Inside a robot's wrist, a short shaft takes torque from a bevel wheel to the large gear that turns the torch: 5.5 N m at peak, 550 rev/min, in grease. Please design it for 400 robots a year.

Positions run forward from the wrist's bend axis:

- Bevel wheel: 6 to 16.5, with a D-shaped bore of 8 mm whose flat is 0.8 mm deep. A shim follows, drawn 0.5 mm thick and chosen from 0.3 to 0.7 mm to set the bevel mesh, so the wheel may sit 0.2 mm further forward or back.
- Two 608 ball bearings (8 × 22 × 7 mm): 17 to 24 and 50 to 57, with a loose spacer between.
- Large gear: module 0.8, 92 teeth, 60 to 68, axis 44 mm away.

Shaft, bearings and wheel are put together on the bench and pushed in from behind. The front end must then pass a 17.5 mm hole. An adjustable bush sets the mesh. The stack has to be clamped from the rear, where a 12 mm washer fits.

With 44 mm between axes and 92 teeth of module 0.8, the pinion has 18 teeth. Its tips measure 16 mm and pass the 17.5 mm hole. A separate pinion would have little metal left over an 8 mm bore, so the teeth are cut on the shaft itself.

At 5.5 N m the tooth force is 5.5/0.0072 = 764 N. The pinion overhangs the front bearing's middle by 10.5 mm, which bends the 8 mm shaft to about 170 MPa. Case-hardened 16MnCr5 takes that and resists wear.

An 11 mm shoulder at 57 mm stops the front bearing. Everything else stacks up behind it. The bearing seat is 8.009 mm, a light press, and the wheel's seat is 7.99 mm with a 0.8 mm flat. Seat and flat run on under the shim to 17 mm: with a 0.3 mm shim the wheel has to reach 16.7 mm, and a flat that ended at 16.5 mm would catch its D-bore and leave the bearings unclamped. The shaft ends at 6.4 mm, 0.4 mm inside the wheel with the 0.5 mm shim and still 0.2 mm with the 0.3 mm one, so an M4 screw and its washer always clamp the stack and not the shaft. An end at 6.2 mm would leave nothing with the thinnest shim. The thread is kept out of the hardening.

The part in FreeCAD (millimetres):

```python
"""Countershaft."""

import math

import FreeCAD as App
import Part
from FreeCAD import Vector

SMALL_PRESS = 0.009
SLIP = 0.01  # off the bevel wheel's seat, so that the wheel slides on
NIP = 0.4  # left between the washer and the shaft's end, so that the screw clamps the stack; the thinnest shim takes 0.2 of it
PITCH = {3: 0.5, 4: 0.7, 5: 0.8, 6: 1, 8: 1.25, 10: 1.5, 12: 1.75, 16: 2}
TAP_DRILL = {3: 2.5, 4: 3.3, 5: 4.2, 6: 5, 8: 6.8, 10: 8.5, 12: 10.2}
DRILL_POINT = 140


def sin(angle):
    return math.sin(math.radians(angle))


def cos(angle):
    return math.cos(math.radians(angle))


def steps(start, *lands):
    """Corners of a stepped shaft or bore from (diameter, end) lands."""
    corners = []
    for diameter, end in lands:
        corners += [(diameter, start), (diameter, end)]
        start = end
    return corners


def section_of(outside, edge):
    """The closed half section of a turned shape as (radius, height), its square outer edges broken."""
    bore = [(0, outside[-1][1]), (0, outside[0][1])]
    corners = [Vector(d / 2, 0, z) for d, z in outside + bore]
    out = []
    for before, corner, after in zip(corners[-1:] + corners, corners, corners[1:] + corners):
        a, b = corner - before, after - corner
        along_a, along_b = a / a.Length, b / b.Length
        if corner.x > 0 and along_b.cross(along_a).y > 0.9:
            cut = min(edge, 0.4 * a.Length, 0.4 * b.Length)
            out += [corner - along_a * cut, corner + along_b * cut]
        else:
            out.append(corner)
    return [(p.x, p.z) for p in out]


def spun(section):
    """The solid that a (radius, height) section sweeps about Z."""
    points = [Vector(r, 0, z) for r, z in section]
    face = Part.Face(Part.makePolygon(points + points[:1]))
    return face.revolve(Vector(0, 0, 0), Vector(0, 0, 1), 360)


def tap(size, length, grip, seat):
    """Tapped hole for a screw that enters upwards, its head bearing at height seat, with the tapping drill's run-out."""
    r, core = size / 2, TAP_DRILL[size] / 2
    thread_end = seat + length + 2 * PITCH[size]
    drill_end = seat + length + 4 * PITCH[size]
    point = core * cos(DRILL_POINT / 2) / sin(DRILL_POINT / 2)
    return spun([(0, seat + grip), (r, seat + grip), (r, thread_end), (core, thread_end), (core, drill_end), (0, drill_end + point)])


D_FLAT = 0.8  # depth of a shaft's flat in a D-shaped bore


class Gear:
    def __init__(self, module, teeth, low, high, backlash):
        self.module = module
        self.teeth = teeth
        self.low = low
        self.high = high
        self.backlash = backlash
        self.pitch = module * teeth
        self.tip = module * (teeth + 2)


J6_PINION = Gear(0.8, 18, 59.5, 68.3, 0.01)
SHAFT_BEARING = (8, 22, 7)
SHAFT_BEARINGS_AT = (17, 50)
SHAFT_SHOULDER = SHAFT_BEARINGS_AT[1] + SHAFT_BEARING[2]


def tooth_half_angle(radius, module, teeth, backlash):
    """Half the angle that an involute tooth of 20 degrees fills at a radius."""
    def involute(r):
        a = math.acos(min(module * teeth / 2 * cos(20) / r, 1))
        return math.tan(a) - a
    thickness = module * math.pi / 2 - backlash
    return math.degrees(thickness / (module * teeth) + involute(module * teeth / 2) - involute(radius))


def hob(gear):
    """The tooth gaps, with a tooth on X."""
    root, outer = gear.pitch / 2 - 1.25 * gear.module, gear.tip / 2 + 0.05
    start = max(gear.pitch / 2 * cos(20), root + 0.2 * gear.module)
    flank = [(r, 180 / gear.teeth - tooth_half_angle(r, gear.module, gear.teeth, gear.backlash)) for r in (start, (start + outer) / 2, outer)]
    left, right = ([Vector(r * cos(a), side * r * sin(a), gear.low) for r, a in [(root, 0.8 * flank[0][1]), *flank]] for side in (1, -1))
    edges = Part.makePolygon([left[1], left[0], right[0], right[1]]).Edges
    edges.append(Part.Arc(right[1], right[2], right[3]).toShape())
    edges += Part.makePolygon([right[3], Vector(outer + 1, 0, gear.low), left[3]]).Edges
    edges.append(Part.Arc(left[3], left[2], left[1]).toShape())
    gap = Part.Face(Part.Wire(edges)).extrude(Vector(0, 0, gear.high - gear.low))
    return [gap.rotated(Vector(0, 0, 0), Vector(0, 0, 1), (i + 0.5) * 360 / gear.teeth) for i in range(gear.teeth)]


def flat(diameter, low, high, depth):
    """A flat on X for a set screw, a D-shaped bore or a spanner."""
    return Part.makeBox(depth + 1, diameter, high - low, Vector(diameter / 2 - depth, -diameter / 2, low))


BEVEL_WHEEL_TOE = 6
WHEEL_SEAT_END = SHAFT_BEARINGS_AT[0]  # the wheel's seat and flat run on under the shim, so that the wheel also reaches a thin one
COUNTERSHAFT = steps(
    BEVEL_WHEEL_TOE + NIP,
    (SHAFT_BEARING[0] - SLIP, WHEEL_SEAT_END),
    (SHAFT_BEARING[0] + SMALL_PRESS, SHAFT_SHOULDER),
    (11, J6_PINION.low),
    (J6_PINION.tip, J6_PINION.high),
)
SHAFT_WASHER = (4.3, 12, 1)
SHAFT_SCREW = (4, 8, SHAFT_WASHER[2] + NIP, BEVEL_WHEEL_TOE - SHAFT_WASHER[2])

shaft = spun(section_of(COUNTERSHAFT, edge=0.3))
# the seam lies in a tooth gap, so that no tooth is split
shaft = shaft.rotated(Vector(0, 0, 0), Vector(0, 0, 1), 180 / J6_PINION.teeth)
shaft = shaft.cut(flat(SHAFT_BEARING[0], BEVEL_WHEEL_TOE, WHEEL_SEAT_END, D_FLAT))
shaft = shaft.cut(tap(*SHAFT_SCREW))
shaft = shaft.cut(hob(J6_PINION))

result = shaft.removeSplitter()
Part.show(result)
```
